- Carries the pinion that drives a thermal cycler's drawer, and lets it slip when a finger is trapped. The drawer may push with 20 N at most.
- Datum: top face of the motor's plate, z up along the shaft, mm.
- Motor shaft: 3 across, flat 1.0 from the axis, end at z 8.5; rated 45 N mm, which must pass without slip.
- Pinion: PA6, bore 5.15, 4 thick, pitch radius 6.4, lower face at z 5.7.
- On top of it, in order: a steel shim 5 × 10 × 0.2; a disc spring 10 × 5.2 × 0.25, giving 55 N at 0.35 high; a 0.7 retaining clip for a 4 mm groove.
- Friction on the pinion's faces: about 0.2, dry.
- Motor screw heads, 1.6 high, lie 4.5 from the axis. Rack teeth pass 5.7 from it between z 6.4 and 10.4. Free height ends at z 17.2, under a rail carriage.
- 1,500 a year.

The slip torque must lie between the motor's 45 N mm and 20 × 6.4 = 128 N mm. A collar 10 mm across gives the pinion a friction face of 3.8 mm mean radius. Two faces then hold at most 2 × 0.2 × 55 × 3.8 = 84 N mm, or 13 N at the drawer. Shim, spring and clip are not keyed to the hub; if the clip turns in its groove, about 66 N mm remain, still above the motor's 45.

Brass turns quickly and cleanly. Bore, collar face and groove come from one chucking, so the pinion runs true and is pressed evenly. The spindle is 4.95 mm across, to pass the shim's 5 mm bore.

The groove's upper wall lies 5.25 mm above the collar's face. Less the clip, that leaves 4.55 mm for pinion, shim and spring, which sets the spring at its 0.35 mm. At the groove the wall is only 0.49 mm, but 55 N over 5.4 mm² is 10 MPa.

The collar is 3.6 mm high, enough for an M2 set screw on the shaft's flat, and its underside clears the motor's screw heads by 0.5 mm.

CAD program (build123d, mm):

```python
"""Clutch hub; z = 0 is the collar's underside, 2.1 above the top face of the motor's plate."""

from build123d import *

PINION_T = 4
HUB_D, COLLAR_D, COLLAR_H, HUB_L, SHIM_T, CLUTCH_DISC, CLIP_D, CLIP_T = 4.95, 10, 3.6, 10, 0.2, (10, 5.2, 0.25, 0.35), 4, 0.7
CLIP_Z = COLLAR_H + PINION_T + SHIM_T + CLUTCH_DISC[3]


def facing(x, y, z, way):
    """A place whose z axis points along the named way."""
    return Location((x, y, z), {"+Z": (0, 0, 0), "-Z": (180, 0, 0), "+X": (0, 90, 0), "-X": (0, -90, 0), "+Y": (-90, 0, 0), "-Y": (90, 0, 0)}[way])


r, collar, groove, low, high = HUB_D / 2, COLLAR_D / 2, CLIP_D / 2, CLIP_Z - 0.05, CLIP_Z + CLIP_T
with BuildPart() as hub:
    with BuildSketch(Plane.XZ):
        Polygon((0, 0), (collar, 0), (collar, COLLAR_H), (r, COLLAR_H), (r, low), (groove, low), (groove, high), (r, high),
                (r, HUB_L - 0.3), (r - 0.3, HUB_L), (0, HUB_L), align=None)
    revolve()
    Hole(1.51)
    with Locations(facing(0, collar, COLLAR_H / 2, "+Y")):  # M2, for the set screw on the shaft's flat
        Hole(1, collar)

result = hub.part
```
